One of two side members of a small robot's upper arm. Origin: the shoulder axis, x toward the elbow, in mm.

- Shoulder: a servo's output disc, 20 across, lies against the inner face. It has four M3 threads on a 14 circle, turned 20 degrees from x. Its 8.8 hub points outward through this piece.
- Elbow: an M3 pivot screw at (130, 0). Only 12 is free round it.
- This side also carries the elbow's servo, from inside: output at (76, −3.5), case 40.3 × 20 with its middle at x = 86.1, ear holes at x = 61.85 and 110.35, 10 apart. Ribs 1.5 wide reach 3.5 past the case's ends.
- A post to the other side member, M3, at (101, 12).
- Two lead connectors are tied to the inside at the upper edge, at x = 73.
- Load: bending of 1.08 N m, and the elbow servo's 1.08 N m at stall.
- 1,500 a year.

Everything here lies in one plane, so a flat plate does it: 2 mm aluminium 5052-H32, laser-cut. The servo's hub passes through a 9 mm hole and centres the plate on the shoulder. Only 0.9 mm of metal is left between that hole and the four screw holes, so these are drilled after cutting.

The plate is deepest round the elbow servo's 41 × 20.5 window, which has a notch at each end for the ribs. The strip under the window is about 4 mm at its thinnest, the one above 7 mm or more. With their middles some 29 mm apart, 1.08 N m puts 1,080 / 29 = 37 N on each, or 5 MPa in the thin one. Strength is no problem; the depth is there to frame the servo.

At the elbow the plate ends in an 11 mm radius, 1 mm inside the free space. A notch in the window's upper edge at x = 73 lets a cable tie pass round the plate's top edge and hold the connectors.

The part in build123d (millimetres):

```python
"""Left arm plate."""

import math
from build123d import *

T = 2  # all plates
M3_CLOSE = 3.2
M3_CLEAR = 3.4
SERVO_MID = -10.1  # middle of the case from the output
SERVO_WINDOW = (41, 20.5)
EAR_PITCH = (48.5, 10)
EAR_HOLES = [(SERVO_MID + i * EAR_PITCH[0] / 2, j * EAR_PITCH[1] / 2) for i in (-1, 1) for j in (-1, 1)]
HORN_HUB = 8.8
HORN_PCD = 14
HORN_HOLES = [(HORN_PCD / 2 * i, HORN_PCD / 2 * j) for i, j in ((1, 0), (0, 1), (-1, 0), (0, -1))]
UPPER_L, ELBOW_SERVO, ARM_POST = 130, (76, -3.5), (101, 12)
SOCKET_TIE, SOCKET_TIE_W = (73, 13.85), 10.5  # round the left plate's upper edge


def polar(radius, angle, centre=(0, 0)):
    return (centre[0] + radius * math.cos(math.radians(angle)), centre[1] + radius * math.sin(math.radians(angle)))


def heading(a, b):
    return math.degrees(math.atan2(b[1] - a[1], b[0] - a[0]))


def outline(corners, plane=Plane.XY):
    """A face through corners (x, y) or (x, y, radius)."""
    with BuildSketch(plane) as face:
        with BuildLine():
            FilletPolyline(*[c[:2] for c in corners], radius=[c[2] if len(c) > 2 else 0 for c in corners], close=True)
        make_face()
    return face.sketch if face.sketch.faces()[0].normal_at().dot(plane.z_dir) > 0 else Sketch([-face.sketch.faces()[0]])


def holes(d, *centres):
    with Locations(*centres):
        Circle(d / 2, mode=Mode.SUBTRACT)


def slot(a, b, width):
    with Locations(((a[0] + b[0]) / 2, (a[1] + b[1]) / 2)):
        SlotCenterToCenter(math.dist(a, b), width, rotation=heading(a, b), mode=Mode.SUBTRACT)


def window(centre, length, width, radius=1, angle=0):
    with Locations(centre):
        RectangleRounded(length, width, radius, rotation=angle, mode=Mode.SUBTRACT)


def servo_seat(centre, angle, hole=M3_CLEAR, notch=(2.6, 4)):
    """Window and ear holes of the standard servo; the notch (width, depth) passes its ribs or its lead."""
    with Locations(Location(centre, angle)):
        window((SERVO_MID, 0), *SERVO_WINDOW, 0.6)
        window((SERVO_MID, 0), SERVO_WINDOW[0] + 2 * notch[1], notch[0])
        holes(hole, *EAR_HOLES)


def horn_seat(centre_hole, angle=0):
    """Four holes for the 25T disc horn."""
    holes(centre_hole, (0, 0))
    with Locations(Location((0, 0), angle)):
        holes(M3_CLOSE, *HORN_HOLES)


ARM_HORN_TURN = 20
seats_servo = True

elbow = (UPPER_L, 0)
with BuildPart() as plate:
    with BuildSketch():
        add(outline([polar(13, -84), (26, -9.5, 60), (76, -20, 120), (119, -17.5, 10), polar(11, -45, elbow), polar(11, 90, elbow), (110, 11.5, 1), (108.5, 15, 2),
                     (98, 18.5, 10), (50, 19.5, 100), (22, 22.5, 25), polar(13, 115)]))
        Circle(13)
        with Locations(elbow):
            Circle(11)
        horn_seat(HORN_HUB + 0.2, ARM_HORN_TURN)
        holes(M3_CLOSE, elbow, ARM_POST, (28, 17.5))
        holes(5.5, (31, 0.5))
        holes(7.5, (49.5, -2))
        window((46.5, 12), 25, 7, 0.6, -5)
        slot((113, -14.5), (117.5, -13.7), 3.2)
        if seats_servo:
            servo_seat(ELBOW_SERVO, 180)
            window((SOCKET_TIE[0], SOCKET_TIE[1] - SOCKET_TIE_W / 2 - 2), 4, 4.2, 0.6)  # passes a tie
        else:
            window((ELBOW_SERVO[0] - SERVO_MID, ELBOW_SERVO[1]), *SERVO_WINDOW, 0.6)
    extrude(amount=T)

result = plate.part
```
